A flat seal keeps dust and water jets out of the joint between a motor's rear bracket and its encoder cover. All positions are from the shaft axis, in mm.

- Bracket face: 59.65 mm square, corner channels R5.7 about (±24.75, ±24.75). The cover's is slightly larger.
- At the top a flush, sealed-in socket completes it, hollow below y = 27.
- The cover is open inside to 52 mm diameter, with pockets behind three flats reaching 27.8 from the axis.
- Metal lands hold the faces 0.4 mm apart. They fill the corners outward of a 2.6 mm radius about the cover screws at (16, 26.3), (-26.3, 16), (-16, -26.3) and (26.3, -16).
- The bracket has open bolt-head notches of 3.3 mm radius about (-16, 26.3), (-26.3, -16), (16, -26.3) and (26.3, 16).
- Up to 90 °C, some oil mist. The cover is taken off for service.
- 50,000 a year.

The gap is fixed at 0.4 mm, so the sheet's thickness sets the squeeze. I take 0.5 mm, which gives 20%: enough to seal without pushing the thin rim out sideways. Soft nitrile stands the oil and the heat, and a steel-rule die cuts the whole outline from sheet in one stroke.

The outline is 59.6 mm square, just inside the smaller face. The hole is 51.4 mm, slightly under the cover's bore, so the full rim is used.

Notches of 2.9 mm radius leave 0.3 mm round each metal land; rubber caught under a land would hold the joint open. The sealing path is narrowest beside the bolt-head notches, about 1.5 mm, and about 2 mm at the cover's pockets.

The model, in CadQuery:

```python
"""Cover gasket."""

import math
import cadquery as cq

SIDE = 60
MOUNT_PCD = 70
MOUNT_XY = MOUNT_PCD / 2 * math.cos(math.radians(45))
CHANNEL_R = 5.5  # corner channels, about the mounting holes
EDGE_R = 1
LEAD_IN = 0.3
SCREW_ACROSS, SCREW_OUT = 16, 26.3  # screws in the ribs beside the channels
NOTCH_R = 3.3  # room for their heads
GASKET_T = 0.5
LAND_R = 2.6
COVER_ROOM_D = 52


def pinwheel(x, y):
    return [(x, y), (-y, x), (-x, -y), (y, -x)]


COVER_SCREWS = pinwheel(SCREW_ACROSS, SCREW_OUT)


def body_section(height, channel_r=CHANNEL_R, inset=0.0):
    """The square with its four corner channels."""
    wall = MOUNT_XY - channel_r - inset
    channels = (
        cq.Workplane("XY")
        .rarray(2 * wall + SIDE, 2 * wall + SIDE, 2, 2)
        .rect(SIDE, SIDE)
        .extrude(height)
        .edges("|Z")
        .fillet(channel_r + inset)
    )
    return (
        cq.Workplane("XY")
        .rect(SIDE - 2 * inset, SIDE - 2 * inset)
        .extrude(height)
        .cut(channels)
        .edges("|Z")
        .filter(lambda e: max(abs(e.Center().x), abs(e.Center().y)) > SIDE / 2 - inset - 0.01)
        .fillet(EDGE_R - inset)
    )


def head_notches(height, screws, r=NOTCH_R):
    """A notch round each screw, open to the flat and to the channel beside it."""
    return (
        cq.Workplane("XY")
        .pushPoints([(x + math.copysign(r, x), y + math.copysign(r, y)) for x, y in screws])
        .rect(4 * r, 4 * r)
        .extrude(height)
        .edges("|Z")
        .fillet(r)
    )


gasket = (
    body_section(GASKET_T, inset=0.2)
    .cut(cq.Workplane("XY").circle(COVER_ROOM_D / 2 - LEAD_IN).extrude(GASKET_T))
    .cut(head_notches(GASKET_T, COVER_SCREWS, LAND_R + LEAD_IN))
)

result = gasket
```
